A sprung rocker with a drive wheel turns on this pin, 4 degrees each way, for the life of a delivery robot.

- The pin lies in two 6 mm chassis plates with in-line reamed 16 mm bores; their inner faces are 94 mm apart.
- Two 12 mm long composite bushes run on it, one close to each plate, with up to 1,300 N on a bush.
- The pin must not turn or creep out. A 3 mm keeper plate, screwed flat to the outer plate's outside, is available for that; its straight edge lies 5 mm from the pin's axis.
- Electronics sit behind the inner plate, so the pin may not stand out there, and it can only be fitted and drawn from outside.
- Yearly need: 600.

The plates' outer faces are 106 mm apart. The pin ends flush with the inner one and stands 10 mm out of the outer one, which makes it 116 mm long.

The bushes want a smooth, hard-wearing surface, so the pin is 42CrMo4, turned and then ground centreless to 15.95 mm. That gives it 0.05 mm of play in the bores and lets it be pushed in by hand. Load is no issue: 1,300 N acts about 10 mm from a plate's middle, and 13 N m in a 16 mm pin is 33 MPa.

A flat-bottomed slot, 3.2 mm wide, is milled 4.8 mm from the axis, just where the keeper lies on the plate. The keeper's edge in the slot stops the pin from turning and from moving endwise.

Nobody can reach the inner end to drive the pin out, so the outer end has an M6 thread, 12 mm deep, for a puller. Chamfers of 1 mm lead the pin through the bushes. It is blackened against damp.

CAD program (CadQuery, mm):

```python
"""Pivot pin. Its outer end lies on z = 0, and is tapped for a puller."""

import cadquery as cq

RAIL_Y = 212
RAIL_W = 40
SPLASH_Y = 132
PIN_D = 16
PIN_PLAY = 0.05
PIN_STUB = 10
EYE_T = 6
EYE_YS = (SPLASH_Y + EYE_T, RAIL_Y + RAIL_W / 2)  # the faces between which the rocker turns
PIN_L = EYE_YS[1] - EYE_YS[0] + 2 * EYE_T + PIN_STUB
KEEPER_T = 3
KEEPER_EDGE = 5
KEEPER_PLAY = 0.2
PULLER_THREAD = 6
KEEPER_SLOT = KEEPER_T + KEEPER_PLAY
PITCH = {2.5: 0.45, 3: 0.5, 4: 0.7, 5: 0.8, 6: 1, 8: 1.25, 10: 1.5, 16: 1, 22: 1, 23: 1}
LEAD_IN = 0.5

pin = cq.Workplane("XY").circle((PIN_D - PIN_PLAY) / 2).extrude(-PIN_L)
pin = pin.edges("%CIRCLE").chamfer(2 * LEAD_IN)

# the keeper stands in this slot
slot = (
    cq.Workplane("XY")
    .box(PIN_D, PIN_D, KEEPER_SLOT, centered=(True, False, False))
    .translate((0, KEEPER_EDGE - KEEPER_PLAY, -PIN_STUB))
)
pin = pin.cut(slot)

pin = pin.faces(">Z").workplane(origin=(0, 0, 0)).hole(PULLER_THREAD, 2 * PULLER_THREAD)
pin = (
    pin.faces(">Z")
    .workplane(origin=(0, 0, 0))
    .hole(PULLER_THREAD - PITCH[PULLER_THREAD], 2 * PULLER_THREAD + 3)
)

result = pin
```
